An upright exhaust silencer stands on the deck of a tractor, beside the hood. Its shell is an open steel cylinder, 250 mm across with a 2 mm wall. This part closes the bottom and holds the whole silencer.

What it has to meet:
- four M10 threads in the deck, on a 294 mm circle round the silencer's axis, at 45° to the direction of travel;
- deck metal that ends 150 mm from the axis, outward and forward;
- about 25 kg of silencer and pipes, centred some 400 mm up, shaken sideways at 3 g;
- hot exhaust gas at 0.1 bar on its upper face;
- removal from above with a spanner.

Ten are made a year.

A single plate can be both the silencer's bottom and its flange. I take mild steel S235, 5 mm thick: it welds easily to the 2 mm shell and is stiff enough to stay flat after a gas-tight weld all round.

The bolts stand at the corners, so a 260 mm square suits them better than a disc, which would have to be about 340 mm across and would overhang the deck. Each hole's centre is 26 mm from the edges, and the bolt heads clear the shell by about 13 mm.

Shaking gives 25 kg × 3 g × 0.4 m = 294 N m. Over bolts 208 mm apart that is 0.7 kN each. At a lever of 22 mm it bends a corner to about 60 MPa.

The plate is laser cut with its four 11 mm holes and painted together with the silencer.

CAD program (CadQuery, mm):

```python
"""Silencer foot."""

import cadquery as cq

CLEAR = {3: 3.4, 4: 4.5, 5: 5.5, 6: 6.6, 8: 9, 10: 11, 12: 13.5, 16: 17.5, 20: 22, 24: 25}
SILENCER_D = 250
SILENCER_FOOT = 5

result = (
    cq.Workplane("XY")
    .rect(SILENCER_D + 10, SILENCER_D + 10)
    .extrude(SILENCER_FOOT)
    .edges("|Z")
    .fillet(14)
    # silencer bolts
    .faces(">Z")
    .workplane(origin=(0, 0, SILENCER_FOOT))
    .polarArray((SILENCER_D + 44) / 2, 45, 360, 4)
    .hole(CLEAR[10])
)
```
